- Closes the front of a milling spindle's body, holds the front bearings in, and keeps coolant out and grease in. One per unit, 300 a year.
- Datum: the body's front face.
- Body: bore 75 mm, with a 1 mm lead-in; six M5 threads on a 100 circle.
- Bearings: the first outer ring, 75 outside and about 65 inside, starts 5 mm within the bore. Bearing widths vary by some tenths of a millimetre, yet the ring must always be clamped. The inner ring turns.
- Flinger: a 54 mm hub turns through the cap at up to 4,000 rpm. Its 86 mm disc begins 17.5 mm ahead.
- Sealing ring: sits 15 mm ahead, under the same screws, and needs centring in its 88 mm bore.
- Worst thrust: 12 kN forward from the outer ring, when a stuck tool is pushed out.
- Coolant and chips fly about it.

Clamping comes first. A 74.96 mm pilot enters the bore and presses on the outer ring alone, since its end is hollowed to 68 mm. The flange stands 0.6 mm off the body. If it touched, a narrow pair of bearings would be left loose.

That slit would let coolant in, so the pilot has a groove, 2 mm wide, for a 1.5 mm O-ring.

The 12 kN thrust gives 2 kN per M5 screw. The screws lie about 14.5 mm outside the ring's contact, which bends the flange; it is 14.4 mm thick and 119 across.

Rubbing lips would wear at 4,000 rpm. Instead the bore is 54.5 mm, 0.25 mm clear of the hub all round, with two grooves 3 mm wide to break the leak path. A short 87.94 mm spigot at the front centres the sealing ring and ends 0.5 mm short of the flinger's disc.

All of this is round, so the cap is turned from C45, drilled and blackened; the face that clamps the bearing is ground.

The model, in CadQuery:

```python
"""Front cap. z = 0 is the flange's front face, 15 mm ahead of the body's front face; Z points to the rear."""

import cadquery as cq

FRONT_BEARING = (45, 75, 16)
X_FRONT = 5
SHOULDER_D = 69
CAP_D = 119
CAP_T = 15
CAP_CIRCLE = 100
CAP_PILOT = 88

HUB_D = 54
CAP_GAP = 0.6  # the cap stands off the body, so that its ground pilot clamps the outer rings of the narrowest pair too, and its O-ring seals the slit
CAP_GROOVE = (FRONT_BEARING[1] - 2 * 1.15, CAP_T + 1.5, 2)  # root diameter, z, width

pilot_r = (CAP_PILOT - 0.06) / 2
cap_r = CAP_D / 2
spigot_r = (FRONT_BEARING[1] - 0.04) / 2
bore_r = (HUB_D + 0.5) / 2
relief_r = (SHOULDER_D - 1) / 2
flange_z = CAP_T - CAP_GAP
rear_z = CAP_T + X_FRONT

# The turned shape, with its chamfers, as (radius, z)
result = (
    cq.Workplane("XZ")
    .polyline([
        # outside, from front to rear
        (pilot_r - 0.4, -2), (pilot_r, -2 + 0.4),
        (pilot_r, 0),
        (cap_r - 0.5, 0), (cap_r, 0.5),
        (cap_r, flange_z - 1.5), (cap_r - 1.5, flange_z),
        (spigot_r, flange_z),
        (spigot_r, rear_z - 0.5), (spigot_r - 0.5, rear_z),
        # inside, from rear to front
        (relief_r, rear_z),
        (relief_r, CAP_T + 3),
        (bore_r, CAP_T + 3),
        (bore_r, -2 + 0.4), (bore_r + 0.4, -2),
    ])
    .close()
    .revolve(360, (0, 0), (0, 1))
)

# O-ring groove
groove_d, groove_z, groove_width = CAP_GROOVE
result = result.cut(
    cq.Workplane("XY", origin=(0, 0, groove_z))
    .circle(FRONT_BEARING[1] / 2 + 1)
    .circle(groove_d / 2)
    .extrude(groove_width)
)

# Recesses in the bore
for z in (3, 10):
    result = result.cut(
        cq.Workplane("XY", origin=(0, 0, z)).circle((HUB_D + 5) / 2).extrude(3)
    )

# Screw holes
result = result.cut(
    cq.Workplane("XY")
    .polarArray(CAP_CIRCLE / 2, 0, 360, 6)
    .circle(5.5 / 2)
    .extrude(CAP_T)
)
```
